Design the mount between a drone's tail and its pusher motor. Datums: the motor axis and the flat end of the tail.

- The tail ends at 70 mm diameter. Its firewall is 5 mm thick, with four 4.5 mm holes on a 50 mm circle, for M4 × 10 screws from inside. Between them are four 16.5 mm air holes on a 42 mm circle.
- Three motor leads come through the lowest air hole, in a rubber grommet for a 12 mm hole in a 2 mm panel, with flanges 16 mm across and 2 mm thick.
- The motor's base has four M4 threads, 4.5 mm deep, on a 30 mm circle. Its 58 mm bell turns, starting 5.5 mm behind the base's front face. The 6 mm shaft turns with it and ends flush with that face.

Thrust is 25 N, peak torque 0.7 N m, and a hard landing adds about 30 N sideways. The motor runs hot, and the fuselage's cooling air must get out here. 200 a year.

Heat and threads point to aluminium. I turn it from 6061-T6 bar, then mill and drill it, and anodise it black.

The floor is 6 mm thick. The firewall's screws have 5 mm left beyond the laminate, and the tapped holes take all of it. The motor's screws enter from the front, countersunk, in a recess 41 mm across and 2 mm deep. There the floor is 4 mm, so an M4 × 8 screw reaches 4 mm into the motor's 4.5 mm threads.

Three 16.5 mm vents match the firewall's. In the fourth place is the 12 mm grommet hole, sunk 2 mm from both sides to leave the 2 mm panel and bury both flanges.

A rim of 67 mm outside diameter stands 5 mm above the floor and ends 0.5 mm short of the turning bell, which closes the gap to the tail. Twelve notches of 6.5 mm let the air out through it. A 3 mm foot of 70 mm diameter meets the tail's edge.

CAD program (build123d, mm):

```python
"""Motor collar. The motor stands in it; the cooling air leaves through the notches of its rim.
z runs aft along the motor axis from the tail's flat end, and x points up."""

from build123d import *

CLEAR = {2: 2.2, 2.2: 2.5, 3: 3.4, 4: 4.5}  # clearance holes
COUNTERSINK = 9  # ISO 10642 M4
COLLAR_D, COLLAR_BASE, COLLAR_HEIGHT, COLLAR_RIM = 70, 6, 11, (60.5, 67)
COLLAR_NOTCH, COLLAR_NOTCHES, COLLAR_FOOT = 6.5, 12, 3
COLLAR_RELIEF = (41, 2)  # in its front face
MOUNT_R, VENT_R, VENT_D, SHAFT_HOLE = 25, 21, 16.5, 12
GROMMET_HOLE = 12
GROMMET_FLANGE = (16, 2)
MOTOR_HOLES_R = 15
BOTTOM = (Align.CENTER, Align.CENTER, Align.MIN)

with BuildPart() as collar:
    Cylinder(COLLAR_D / 2, COLLAR_FOOT, align=BOTTOM)
    Cylinder(COLLAR_RIM[1] / 2, COLLAR_HEIGHT, align=BOTTOM)
    with Locations((0, 0, COLLAR_BASE)):
        Cylinder(COLLAR_RIM[0] / 2, COLLAR_HEIGHT, align=BOTTOM, mode=Mode.SUBTRACT)
    with BuildSketch(Plane.XY.offset(COLLAR_FOOT + 1)), PolarLocations(COLLAR_D / 2, COLLAR_NOTCHES):
        SlotCenterToCenter(COLLAR_D - COLLAR_RIM[0] + 1, COLLAR_NOTCH)
    extrude(amount=COLLAR_HEIGHT, mode=Mode.SUBTRACT)
    Hole(SHAFT_HOLE / 2)
    with PolarLocations(VENT_R, 3, -90, 270):
        Hole(VENT_D / 2)
    with Locations(Pos(-VENT_R, 0, COLLAR_BASE), Pos(-VENT_R, 0, 0) * Rot(180, 0, 0)):
        CounterBoreHole(GROMMET_HOLE / 2, VENT_D / 2, GROMMET_FLANGE[1])
    with PolarLocations(MOUNT_R, 4, 45):
        Hole(2)  # M4
    Cylinder(COLLAR_RELIEF[0] / 2, COLLAR_RELIEF[1], align=BOTTOM, mode=Mode.SUBTRACT)
    with Locations(Pos(0, 0, COLLAR_RELIEF[1]) * Rot(180, 0, 0)), PolarLocations(MOTOR_HOLES_R, 4, 45):
        CounterSinkHole(CLEAR[4] / 2, COUNTERSINK / 2, counter_sink_angle=90)

result = collar.part
```
